Design the piece between a rover's steering housing and its motor. It has to hold the worm's thrust bearing in the housing and centre the motor on the worm. Measure from the housing's face toward the motor.

The bearing is 28 mm in diameter and stands 4 mm out of the face. Its outer ring must be held against a lip inside the housing. In front of it turn a circlip, whose lugs sweep 20.4 mm across, and the shaft's end, which reaches 6 mm.

The motor has a 44 mm flange and a pilot 19 mm in diameter and 1.5 long. The flange has four 3.4 mm holes on a 38 mm circle, and the housing has M3 threads in line with them.

A knock on the wheel pushes the bearing toward the motor with 470 N. Sand must stay out. We need four a year.

Three bores in one turned ring do both jobs. From the housing's side, a 28 mm bore 3.97 mm deep takes the protruding half of the bearing. Its step meets the outer ring over a land from 24.5 to 28 mm. That is 144 mm², so 470 N makes about 3 MPa, and 6061 aluminium is ample.

The bore is 0.03 mm shallower than a bearing of nominal width stands out, so the step clamps the outer ring. A bore of the full 4 mm would clamp nothing: a bearing of this size may be up to 0.12 mm narrower than its nominal 8 mm, and would then slide by that much. The 3.97 mm suits only a bearing of full width. Before the bore is finished, measure how far the bearing stands out of its housing, and cut the bore 0.02 to 0.05 mm shallower than that; for the narrowest bearing that makes about 3.85 mm. A smear of sealant closes the hairline gap this leaves at the joint face.

The middle bore of 24.5 mm clears the circlip's lugs. The last, 19 mm, takes the motor's pilot. With the ring 8 mm thick, the pilot's tip ends 0.5 mm short of the turning shaft.

Joint face and bearing seat are cut in one chucking, so the ring sits square on the housing.

The outside is 44 mm, flush with the motor's flange. Four plain 3.4 mm holes let the motor's own screws pass through into the housing, so motor and ring share one set.

The part in CadQuery (millimetres):

```python
"""Worm cap. z runs along the worm from the middle of the housing, away from the motor: the housing's face is at z = -27, the motor's flange at z = -35."""

import cadquery as cq

CLEAR = {2: 2.4, 2.5: 2.9, 3: 3.4, 4: 4.5, 5: 5.5, 6: 6.6}

HEAD_W = 54
HEAD_SIDE = HEAD_W / 2
WORM_MOTOR_BEARING = (12, 28, 8)
WORM_PORT = 24.5
WORM_LIP = 4 - HEAD_SIDE
STEER_MOTOR_PCD = 38
WORM_RING = WORM_LIP - WORM_MOTOR_BEARING[2]
WORM_END = WORM_RING - 2
WORM_NIP = 0.03  # the bore is this much shallower than the bearing stands out, so that its step clamps the outer ring; finish it to the measured bearing
WORM_CAP_D, WORM_CAP_T, STEER_MOTOR_PILOT = 44, 8, 19
STEER_MOTOR_Z = -HEAD_SIDE - WORM_CAP_T

cap = (
    cq.Workplane("XY", origin=(0, 0, STEER_MOTOR_Z))
    .circle(WORM_CAP_D / 2)
    .extrude(WORM_CAP_T)
    .faces(">Z").workplane()
    .hole(WORM_MOTOR_BEARING[1], -HEAD_SIDE - (WORM_RING + WORM_NIP))
    .faces(">Z").workplane()
    .hole(WORM_PORT, -HEAD_SIDE - WORM_END)
    .faces(">Z").workplane()
    .hole(STEER_MOTOR_PILOT)
    .faces("<Z or >Z").edges()
    .chamfer(0.3)
    .faces("<Z").workplane()
    .polarArray(STEER_MOTOR_PCD / 2, 0, 360, 4)
    .hole(CLEAR[3])
)

result = cap
```
